In a solvent pump for water, methanol and acetonitrile at 400 bar, this head closes two cylinders in series; 3,000 are needed a year. From the centre of its rear face, two 3.175 mm pistons enter at y = ±18.75 and reach at most 17.3 mm (first, +y) and 14.2 mm (second) deep, each through a seal 7 across and 3 long that is backed by the housing behind; that housing, 80 x 32 mm, lets screws through to M5 threads at y = ±33 and has 4 mm dowels standing out 12 mm at y = ±33, z = 10. The first cylinder takes an inlet valve from below and an outlet valve from above, each with an M10 x 1 thread 5.8 long and a 6 mm cartridge that seals on a flat floor, the second has an inlet and an outlet for 10-32 coned fittings, and a cover stands 51 mm in front.

At 400 bar the pressure acts over both 7 mm seals and pushes the head away with 2 x 38.5 x 40 = 3.1 kN. The two M5 screws carry 1.54 kN each, about 108 MPa.

I mill the head from one 80 x 32 x 28 mm block of 316, which suits the solvents and avoids joints. The thinnest wall beside a seal bore is 8 mm, towards the screw hole, and gives a hoop stress near 48 MPa. Cross-bores may triple that locally, still below the steel's yield of about 205 MPa.

Dead volume is kept small. The chambers are 3.5 mm wide and end 1.7 and 0.3 mm beyond the pistons' furthest points. Passages are 0.8 mm.

Both valves lie on one vertical line through the first chamber, so bubbles rise towards the outlet. Below each thread a 6.1 mm recess centres the cartridge. Dowel holes of 4.04 mm align the seals with the pistons, and the screw heads are sunk 5 mm.

CAD program (FreeCAD, mm):

```python
"""Pump head."""

import FreeCAD as App
import Part
from FreeCAD import Vector

PITCH = {2: 0.4, 2.5: 0.45, 2.85: 0.635, 3: 0.5, 4: 0.7, 4.83: 0.794, 5: 0.8, 6: 1, 6.35: 0.907, 8: 1, 10: 1}
PORT_D, PORT_THREAD, PORT_CORE, PORT_DRILLED = 4.83, 5, 4.05, 6.3
CONE_D = 3.4
CONE_END = 8.7
PILOT_D = 1.65
PORT_DEEP = 11
PASSAGE = 0.8
FRONT = Vector(-1, 0, 0)
DOWN = Vector(0, 0, -1)
HEAD_L, HEAD_W, HEAD_H, TIE_Y = 28, 80, 32, 33
MODULE = 1
SMALL_TEETH = 25
LARGE_TEETH = 50
CENTRES = MODULE * (SMALL_TEETH + LARGE_TEETH) / 2
BORES, TIES = [(CENTRES / 2, 0), (-CENTRES / 2, 0)], [(TIE_Y, 0), (-TIE_Y, 0)]
SEAL_D = 7
SEAL_L = 3
CHAMBER_D = 3.5
CHAMBER_L = 19
PIN_D = 4
DOWELS = [(TIE_Y, 10), (-TIE_Y, 10)]
DOWEL_OUT = 12
VALVE_X = -16
VALVE_DEEP = 10
HEAD_PORTS = [(Vector(-9, -CENTRES / 2, -HEAD_H / 2), DOWN), (Vector(-HEAD_L, -CENTRES / 2, 0), FRONT)]


def holes(x, d, depth, at):
    """Cylinders along x from the plane at x, at (y, z) points."""
    return [Part.makeCylinder(d / 2, abs(depth), Vector(x, y, z), Vector(depth, 0, 0)) for y, z in at]


def core(d):
    return round((d - PITCH[d]) * 20) / 20


def tapped(point, way, d, depth):
    """Blind threads, drilled two pitches deeper."""
    return [Part.makeCylinder(d / 2, depth, point, way),
            Part.makeCylinder(core(d) / 2, depth + 2 * PITCH[d], point, way)]


def turned(*profile):
    """Revolves (diameter, z) points about z."""
    points = [Vector(d / 2, 0, z) for d, z in profile]
    face = Part.Face(Part.makePolygon(points + points[:1]))
    return face.revolve(Vector(0, 0, 0), Vector(0, 0, 1), 360)


def port(point, outward, reach):
    """10-32 port, and its passage down to reach."""
    shape = turned((0, 1), (PORT_D, 1), (PORT_D, -PORT_THREAD), (PORT_CORE, -PORT_THREAD), (PORT_CORE, -PORT_DRILLED), (CONE_D, -PORT_DRILLED),
                   (PILOT_D, -CONE_END), (PILOT_D, -PORT_DEEP), (PASSAGE, -PORT_DEEP), (PASSAGE, -reach), (0, -reach))
    shape.Placement = App.Placement(point, App.Rotation(Vector(0, 0, 1), outward))
    return shape


def valve_seat(z, at):
    """M10 x 1 in the face at z, with a recess that centres seal and cartridge, and the passage to the piece's middle."""
    point = Vector(at[0], at[1], z)
    inward = Vector(0, 0, -1 if z > 0 else 1)
    return tapped(point, inward, 10, 7) + [
        Part.makeCylinder(6.1 / 2, VALVE_DEEP, point, inward),
        Part.makeCylinder(PASSAGE / 2, abs(z), point, inward),
    ]


head = Part.makeBox(HEAD_L, HEAD_W, HEAD_H, Vector(-HEAD_L, -HEAD_W / 2, -HEAD_H / 2))

cuts = holes(0, SEAL_D, -SEAL_L, BORES)
cuts += holes(0, CHAMBER_D, -CHAMBER_L, BORES[:1])
cuts += holes(0, CHAMBER_D, -14.5, BORES[1:])
cuts += holes(0, 5.5, -HEAD_L, TIES)
cuts += holes(-HEAD_L, 9.5, 5, TIES)
cuts += holes(0, PIN_D + 0.04, -DOWEL_OUT - 1, DOWELS)
for side in (-1, 1):
    cuts += valve_seat(side * HEAD_H / 2, (VALVE_X, CENTRES / 2))
for point, outward in HEAD_PORTS:
    cuts.append(port(point, outward, 15))

for shape in cuts:
    head = head.cut(shape)

result = head.removeSplitter()
Part.show(result)
```
